This is the stiff lower part of a spray bar's hanger on a drone. Measure up from the bar's axis. The nylon fitting on the bar has a socket of 14.1 mm bore, with its floor at 8 mm and its mouth at 24 mm, and the joint there is glued. At the top, a soft silicone sleeve with a 13.6 mm socket reaches down over the last 10.5 mm; the socket's floor is at 69.5 mm. A 2.9 mm tapping screw crosses the sleeve at 64.25 mm and has to bite in your part. Allow for a 20 N knock at the bar, from any side. It carries no liquid, but is splashed with pesticide, and every gram hangs on an arm. Four per aircraft, 12,000 a year.

The sockets fix a 14 mm outside and a length of 61.5 mm; wall and material are mine to choose. Glued into nylon and splashed with pesticide, anodised 6063-T6 tube does well and is only sawn, drilled and tumbled.

I take a 1 mm wall. The knock bends the rod most at the screw, 64 mm above the bar: 20 x 64 = 1,280 N mm. With the hole at the worst place that makes about 13 MPa, so the rod could be weaker. But the screw needs metal to bite in, and 1 mm on both sides gives it two walls. The rod weighs 7 g.

The cross hole is 2.3 mm, the pilot for the 2.9 mm screw, and lies 5.25 mm from the upper end. Tumbling takes off the burrs that would cut the silicone.

The model, in build123d:

```python
"""Drop rod. Its lower end is z = 0, 8 mm above the bar's axis, and z runs up."""

import math
from build123d import *

X = Vector(1, 0, 0)
CUT = Mode.SUBTRACT
PILOT_29 = 2.3
ROD_D = 14
ROD_WALL = 1
ROOT_L = 48
ROOT_GRIP = 10.5
BAR_Z = -107
ROD_SEAT = 8
ROD_L = -BAR_Z - ROD_SEAT - ROOT_L + ROOT_GRIP


def peg(d, start, way, length, draft=0):
    """A round from start along way; with draft it narrows as it goes."""
    plane = Plane(Vector(start), z_dir=way)
    if draft:
        return Solid.make_cone(d / 2, d / 2 - length * math.tan(math.radians(draft)), length, plane)
    return Solid.make_cylinder(d / 2, length, plane)


def bores(holes):
    """The rounds that a list of (mouth, way, diameter, depth) takes out."""
    return [peg(d, Vector(at) - way, way, depth + 1) for at, way, d, depth in holes]


ROD_HOLE = [((ROD_D / 2, 0, ROD_L - ROOT_GRIP / 2), -X, PILOT_29, ROD_D)]
d = ROD_D
wall = ROD_WALL
length = ROD_L
holes = ROD_HOLE

with BuildPart() as part:
    with BuildSketch():
        Circle(d / 2)
        Circle(d / 2 - wall, mode=CUT)
    extrude(amount=length)
    if holes:
        add(bores(holes), mode=CUT)

result = part.part
```
